A servo motor's brake holds the shaft by squeezing this disc between two steel plates. The disc turns with the shaft and must float along it when released.

- Hub: hexagon 12 mm across flats, corners rounded 0.5 mm, 5 mm long with 0.5 mm lead-ins; it begins 0.55 mm beyond the moving plate's face when the brake is closed
- Moving plate: flat, with a 9.6 mm hole
- Fixed plate: flat, with a 15.5 mm hole
- Three spacers between the plates, 3.6 mm across on a 29.7 mm circle, must never be touched
- Squeeze: 49 N
- Must hold at least 0.159 N m, dry
- Release gives only 0.15 mm in total, so thickness must be held closely
- Plates at most 4 mm apart
- Up to 6,000 rpm, released; 20,000 a year

With 49 N on two faces at a mean radius of about 10 mm, a friction of 0.3 gives 2 × 49 × 0.010 × 0.3 = 0.29 N m. That is well above the 0.159 asked, so some loss of friction is allowed.

The whole disc is lining, a fibre-filled phenolic, with no steel carrier to bond. It is hot-pressed, then faced to 3.5 mm, because any error in thickness comes straight out of the 0.15 mm gap.

The outside is 25.5 mm. The spacers leave a 26.1 mm circle free, so the disc clears them by 0.3 mm.

The hexagonal hole is broached 0.06 mm wider than the hub. That lets the disc slide, at the price of about half a degree of shaft play each way. Chamfers of 0.3 mm at both ends help the hub to enter. About 2.1 mm of full flats then overlap to carry the torque.

CAD program (build123d, mm):

```python
"""Friction disc."""

from build123d import *

LEAD = 0.3  # chamfer at both ends of the hexagonal hole
DISC_D, DISC_T = 25.5, 3.5  # centred by the hub, it clears the spacers by 0.3
HUB_AF = 12
HUB_CORNER_R = 0.5
HUB_PLAY = 0.06
UP = (Align.CENTER, Align.CENTER, Align.MIN)


def hexagon(across, corner):
    with BuildSketch() as shape:
        RegularPolygon(across / 2, 6, major_radius=False)
        fillet(shape.vertices(), corner)
    return shape.sketch


with BuildPart() as disc:
    Cylinder(DISC_D / 2, DISC_T, align=UP)
    extrude(hexagon(HUB_AF + HUB_PLAY, HUB_CORNER_R), DISC_T, mode=Mode.SUBTRACT)
    chamfer([edge for face in disc.faces().filter_by(Plane.XY) for edge in face.inner_wires()[0].edges()], LEAD)

result = disc.part
```
